Could you design the rear half of a keyless drill chuck? It joins the chuck's shell to the spindle, and screwing it along the spindle opens and closes the jaws.

Datum: the shell's rear face. The shell is 24.5 mm in diameter and has an M22 x 1 internal thread, 10.5 mm deep. Inside, a loose pusher of 20.7 mm must come to rest 9 mm ahead of the datum when the jaws are wide open. A point on its back, 1 mm long and 6 mm across at the root, then reaches into the base's bore to meet the spindle. The spindle has a 5/16-24 UNF thread; its tip lies 8 mm ahead of the datum with the jaws open and 15.3 mm with them shut, and must push on the pusher. With the jaws shut, the drill's frame is 16.5 mm behind the datum.

Shell and base are tightened together to 15 N m and must stay so. Users may put an ordinary spanner on a stuck chuck, at 6 N m. It is handled daily, in damp sheds. We need 8,000 a year.

All its faces are round except the spanner's grip, so it is turned from free-cutting steel 11SMnPb30, milled on two sides and nickel-plated.

The front spigot carries the M22 x 1 thread and is 9 mm long, so its end face stops the pusher in the right place. A relief groove behind the thread lets the 24.5 mm flange seat squarely on the shell.

The spindle's thread runs right through the 24.5 mm length, and more than 22 mm of it is engaged at both ends of travel. Behind the flange is a 14.2 mm boss with two flats, 11 mm apart and 7.5 mm long, for a common spanner. They leave 1.5 mm of wall over the spindle's thread. Counting only the ring inside the flats, 15 N m gives about 80 MPa of shear. The boss ends 15.5 mm behind the shell, which leaves 1 mm to the frame with the jaws shut.

The model, in FreeCAD:

```python
"""Chuck base. z runs to the rear from the spigot's front end; the datum, the shell's rear face, is at z = 9."""

import FreeCAD as App
import Part
from FreeCAD import Vector

CHUCK_D = 24.5
SPINDLE_THREAD = 7.94
SHELL_THREAD = 22
SPIGOT_L = 9
BASE_L, BASE_FLANGE_T, BASE_BOSS_D, FLATS, FLATS_L = 24.5, 5, 14.2, 11, 7.5  # for an 11 mm spanner
base_outside = [(SHELL_THREAD - 1.4, 0), (SHELL_THREAD, 0.7), (SHELL_THREAD, SPIGOT_L - 2), (SHELL_THREAD - 1.6, SPIGOT_L - 2), (SHELL_THREAD - 1.6, SPIGOT_L), (CHUCK_D - 1, SPIGOT_L), (CHUCK_D, SPIGOT_L + 0.5),
                (CHUCK_D, SPIGOT_L + 1.5), (CHUCK_D - 1, SPIGOT_L + 2), (CHUCK_D - 1, SPIGOT_L + BASE_FLANGE_T, 0.6), (BASE_BOSS_D, SPIGOT_L + BASE_FLANGE_T, 1.5), (BASE_BOSS_D, BASE_L - 0.7), (BASE_BOSS_D - 1.4, BASE_L)]

# The half section, from the spindle bore outwards
half = [(SPINDLE_THREAD, 0), *base_outside, (SPINDLE_THREAD, BASE_L)]
points = [Vector(p[0] / 2, 0, p[1]) for p in half]
profile = Part.Face(Part.makePolygon(points + [points[0]]))
base = profile.revolve(Vector(0, 0, 0), Vector(0, 0, 1), 360)

for d, z, radius in (p for p in base_outside if len(p) == 3):
    edges = [
        e for e in base.Edges
        if isinstance(e.Curve, Part.Circle)
        and abs(e.Curve.Radius - d / 2) < 0.01
        and abs(e.Curve.Center.z - z) < 0.01
    ]
    base = base.makeFillet(radius, edges)

# Spanner flats
for x in (FLATS / 2, -FLATS / 2 - 4):
    base = base.cut(Part.makeBox(4, BASE_BOSS_D, FLATS_L, Vector(x, -BASE_BOSS_D / 2, BASE_L - FLATS_L)))

result = base
Part.show(result)
```
